Two of these parts fix the place of a removable tray on the orbiting table of a shaking incubator, so that it cannot creep at 400 rpm. Each stands at x ±169.7, y -199 from the table's middle, in an 8 mm hole through 6.35 mm of aluminium, and enters a 60° seat in the tray that is 12 mm wide at the tray's underside and narrows to an 8 mm hole. A screw presses the tray down with 660 N while the load pulls sideways with up to 263 N; when the tray is pushed in, its rear edge, bevelled at 30° to a height of 3.5 mm, has to ride over the part. With 1200 needed a year, they work in air of up to 65 °C and are wiped with detergent and 70% ethanol.

A plain pin would need clearance, and the tray would knock in it once per orbit. A cone drawn into its seat has no play, provided that it meets the seat before the tray meets the table, so I give the head the seat's 60° and a base of 12.2 ±0.05 mm. A 12 mm base wouldn't ensure this: it equals the seat's mouth, so the tray would land on the table just as the cone touches, and a seat cut 0.1 mm too wide would leave 0.05 mm of play all round. I ask the tray's designer to keep the seat's mouth to 12 ±0.1 mm. At the nominal sizes the tray then meets the cones 0.1 / tan 30° = 0.17 mm above the table, and the screw draws it onto them. With the smallest base and the widest mouth it still meets them 0.025 / tan 30° = 0.04 mm above.

The head is 3.3 mm high. That keeps it below the 3.5 mm lip of the tray's bevel, so the edge climbs over it instead of butting against it. The top edge is chamfered by 0.4 mm where the tray slides across.

Below the head, a peg of 8.04 mm is pressed into the 8 mm hole until the head's shoulder sits on the table. It is 6 mm long and ends inside the plate. Even if one peg took all 263 N, the shear would be 263 / 50.8 = 5 MPa.

The part is round throughout and is turned from bar in one chucking. Stainless 303 cuts well and withstands the cleaning; it is then tumbled and passivated.

The part in CadQuery (millimetres):

```python
"""Locating cone."""

import math
import cadquery as cq

FIT = 0.01
CONE_D, CONE_H, CONE_ANGLE, CONE_PEG, CONE_PEG_L = 12.2, 3.3, 60, 8, 6  # the base is 0.2 wider than the seat's mouth, so the cone meets its seat first
PEG_CHAMFER, TIP_CHAMFER = 0.5, 0.4

half_angle = math.radians(CONE_ANGLE / 2)
peg_r = CONE_PEG / 2 + 2 * FIT
tip_r = CONE_D / 2 - CONE_H * math.tan(half_angle)

# The closed half section of the turned piece, chamfers included
CONE_OUT = [
    (0, -CONE_PEG_L),
    (peg_r - PEG_CHAMFER, -CONE_PEG_L),
    (peg_r, -CONE_PEG_L + PEG_CHAMFER),
    (peg_r, 0),
    (CONE_D / 2, 0),
    (tip_r + TIP_CHAMFER * math.sin(half_angle), CONE_H - TIP_CHAMFER * math.cos(half_angle)),
    (tip_r - TIP_CHAMFER, CONE_H),
    (0, CONE_H),
]

result = cq.Workplane("XZ").polyline(CONE_OUT).close().revolve(360, (0, 0), (0, 1))
```
